The gripper of a 100 kg palletizing robot bolts to this piece, which turns with the output of the last reducer.

Datum: the reducer's output face and axis, angles seen from the tool.

- Output: a 114 mm spigot that stands 7 mm out of a fixed case 168 mm across. It has six M8 threads at radius 49, at 40, 80, 160, 200, 280 and 320°.
- An 8 mm dowel stands 8 mm out at radius 45, 180°.
- Old grease leaves through a 4 mm hole at radius 36, 90°, and must be let out at the side, not at the tool.
- Tool side: ISO 9409-1-125-6-M10, with an 80 mm centring recess and a 10 mm dowel hole at 90°.
- A zeroing gauge needs an 8 mm hole in the rim at 270°, 10 mm from the datum face.
- Torque up to 970 N m; damp, dusty halls; 300 a year.

Centring and clocking are kept apart. A turned 114 mm seat, 5 mm deep, centres the flange on the output and leaves 2 mm to the fixed case. The dowel only sets the angle, so it enters a radial slot 8.04 mm wide and 2 mm longer than itself, and can't fight the spigot.

I turn it from C45, 168 mm across to match the case, and blacken it; paint would spoil the fitted faces. At 30 mm thick it leaves 9 mm behind the blind M10 holes, which are threaded 16 mm deep. The six M8 heads sink 9 mm, 1 mm below the tool's face, with 16 mm of steel under them.

The grease passes an O-ring round the 4 mm port, turns outward through a cross hole and ends at an M8 plug in the rim. That hole runs 8 mm under the floor of the centring recess.

The model, in CadQuery:

```python
"""Tool flange."""

import math
import cadquery as cq


class Sizes:
    """The named sizes of one piece or unit."""


LEAD_IN, EDGE_BREAK = 1, 0.5
FIT = 0.04  # play of a spigot, off the shaft; its seat is finished to the plus side by the cutter's offset


class DOWEL_SLOT(Sizes):  # a spigot centres each reducer's carrier, so its dowel only clocks it, in a radial slot; spare: room under the dowel
    end_float, spare = 1, 2


PITCH = {3: 0.5, 4: 0.7, 5: 0.8, 6: 1, 8: 1.25, 10: 1.5, 12: 1.75, 16: 2}
TAP_DRILL = {3: 2.5, 4: 3.3, 5: 4.2, 6: 5, 8: 6.8, 10: 8.5, 12: 10.2, 16: 14}
CLEARANCE = {3: 3.4, 4: 4.5, 5: 5.5, 6: 6.6, 8: 9, 10: 11, 12: 13.5, 16: 17.5}
COUNTERBORE = {6: 11, 8: 15, 10: 18, 12: 20, 16: 26}


class THIN_RING(Sizes):  # an O-ring in a counterbore, squeezed by a quarter
    cord, depth = 2, 1.5


def ring_of(radius, count, start=0.0, centre=(0, 0)):
    return [polar(radius, start + 360 * k / count, centre) for k in range(count)]


def polar(radius, angle, centre=(0, 0)):
    return (centre[0] + radius * math.cos(math.radians(angle)), centre[1] + radius * math.sin(math.radians(angle)))


class WRIST_GEAR(Sizes):
    carrier_d = 114
    bolt, bolt_r, bolt_angles = 8, 49, (-20, 20)
    dowel, dowel_r = 8, 45


CARRIER_PILOT = 5
WRIST_GEAR.bolt_at = [polar(WRIST_GEAR.bolt_r, post + a) for post in (60, 180, 300) for a in WRIST_GEAR.bolt_angles]
WRIST_GEAR.dowel_at = polar(WRIST_GEAR.dowel_r, 180)


class FLANGE(Sizes):  # holes, dowel and recess to ISO 9409-1-125-6-M10
    d, t = 168, 30
    circle_r, screw, screw_depth = 62.5, 10, 16
    recess_d, recess = 80, 8
    dowel, dowel_depth = 10, 10
    plug, plug_depth, plug_z, plug_spot = 8, 12, 18, (16, 2)
    passage_d, passage_r, passage_ring = 4, 36, 6
    grip = 16


FLANGE.screw_at, FLANGE.dowel_at = ring_of(FLANGE.circle_r, 6), polar(FLANGE.circle_r, 90)


class ZERO(Sizes):
    d, depth, flange_z = 8, 12, 10


def drill_depth(size, depth):
    return depth + math.ceil(3 * PITCH[size])


def flange_profile():
    """z = 0 is the reducer's output face; the tool's face is at +z."""
    f, g, c = FLANGE, WRIST_GEAR, LEAD_IN
    back, face = -CARRIER_PILOT, f.t - CARRIER_PILOT
    return [(0, 0), (g.carrier_d, 0), (g.carrier_d, back + c), (g.carrier_d + 2 * c, back), (f.d - 6 * c, back), (f.d, back + 3 * c), (f.d, face - c), (f.d - 2 * c, face),
            (f.recess_d + 2 * c, face), (f.recess_d, face - c), (f.recess_d, face - f.recess), (0, face - f.recess)]


f, g = FLANGE, WRIST_GEAR
RUN_UP = 1  # the side holes start this far outside the rim
FLANGE_FACE = f.t - CARRIER_PILOT
TOOL_SIDE = cq.Workplane("XY", origin=(0, 0, FLANGE_FACE))
GEAR_SIDE = cq.Workplane(cq.Plane(origin=(0, 0, 0), xDir=(1, 0, 0), normal=(0, 0, -1)))  # looks down; y runs the other way
FLANGE_PLUG = cq.Workplane("ZX", origin=(0, f.d / 2 + RUN_UP, FLANGE_FACE - f.plug_z))
FLANGE_ZERO = cq.Workplane("XZ", origin=(0, -f.d / 2 - RUN_UP, ZERO.flange_z))

flange = (
    cq.Workplane("XZ")
    .polyline([(d / 2, z) for d, z in flange_profile()])
    .close()
    .revolve(360, (0, 0, 0), (0, 1, 0))
)

# bolts, screws and dowel in the tool's face
flange = (
    flange.copyWorkplane(TOOL_SIDE)
    .pushPoints(g.bolt_at)
    .cboreHole(CLEARANCE[g.bolt], COUNTERBORE[g.bolt], FLANGE_FACE - f.grip)
    .pushPoints(f.screw_at)
    .cboreHole(TAP_DRILL[f.screw], f.screw, f.screw_depth, drill_depth(f.screw, f.screw_depth))
    .pushPoints([f.dowel_at])
    .hole(f.dowel, f.dowel_depth + 1)
)

# radial slot for the reducer's dowel, with a lead-in
slot_w = g.dowel + FIT
slot_x, slot_y = g.dowel_at
flange = (
    flange.copyWorkplane(GEAR_SIDE)
    .pushPoints([g.dowel_at])
    .slot2D(slot_w + 2 * DOWEL_SLOT.end_float, slot_w)
    .cutBlind(-(g.dowel + DOWEL_SLOT.spare))
)
flange = flange.edges(
    cq.selectors.BoxSelector((slot_x - 7, slot_y - 6, -0.1), (slot_x + 7, slot_y + 6, 0.1))
).chamfer(EDGE_BREAK)

# grease outlet
for d, depth in (
    f.plug_spot,
    (f.plug, f.plug_depth),
    (TAP_DRILL[f.plug], drill_depth(f.plug, f.plug_depth)),
    (f.passage_d, f.d / 2 - f.passage_r + 3),
):
    flange = flange.copyWorkplane(FLANGE_PLUG).hole(d, depth + RUN_UP)
flange = (
    flange.copyWorkplane(GEAR_SIDE)
    .pushPoints([(0, -f.passage_r)])
    .cboreHole(f.passage_d, f.passage_ring + 2 * THIN_RING.cord, THIN_RING.depth, FLANGE_FACE - f.plug_z)
)

flange = flange.copyWorkplane(FLANGE_ZERO).hole(ZERO.d, ZERO.depth + RUN_UP)

result = flange
```
